Each pair of road wheels on our crawler hangs on a rocker that may swing 10 degrees either way. Please design the piece that ends the swing.

Measure from the pivot axis and the middle plane of the side beam. A 45 mm steel tube surrounds the pivot and ends 82 mm from the middle plane. A vertical steel lug, 70 mm wide, reaches 46 mm above the axis and has its outer face at 38 mm. The 10 mm rocker plate swings between 84 and 94 mm. At full swing its rounded horn, of 8 mm radius, must meet a flat face 22.5 mm above the axis, 32 mm to either side of it.

In the worst case half the loaded machine stands on one wheel, and the horn pushes up with 13 kN. Stones and mud get everywhere. We need 2,400 a year.

The contact face has to lie 22.5 mm above the axis, which is exactly the top of the tube. So a flat plate laid on the tube and butted against the lug puts its underside at the right height without machining. I cut it from S355, which welds to both neighbours.

It reaches 58 mm out from the lug, to 96 mm, so it covers the rocker plate with 2 mm to spare. At 80 mm wide it extends 8 mm beyond each contact point.

Thickness follows from bending. With the lever taken to the tube's top line, 13 kN × 32 mm = 416 N m. Averaged over 58 mm of plate 12 mm thick, that is 299 MPa, below the 355 MPa yield; the outer edge, under the horn, sees more and needs a test. The welds must carry the same moment, so they run along both sides of the tube as well as round the lug joint.

The model, in FreeCAD:

```python
"""Rocker stop. Lies on the pivot tube, and is welded all round to the lug and, with an 8 mm throat, along both sides of the tube to its end.

x runs outward from the lug's face, 38 mm from the beam's middle plane; y = 0 is straight above the pivot axis; z runs up from the underside, 22.5 mm above that axis.
"""

import FreeCAD as App
import Part
from FreeCAD import Vector

BEAM_W = 60
PLATE = 10
THIN_PLATE = 8
ROCKER_AT = 84
STOP_W = 80
STOP_T = 12

reach = ROCKER_AT + PLATE + 2 - BEAM_W / 2 - THIN_PLATE
stop = Part.makeBox(reach, STOP_W, STOP_T, Vector(0, -STOP_W / 2, 0))
outer_corners = [
    e for e in stop.Edges
    if abs(e.CenterOfMass.x - reach) < 1e-6 and abs(e.BoundBox.ZLength - STOP_T) < 1e-3
]
stop = stop.makeFillet(3, outer_corners)

result = stop
Part.show(result)
```
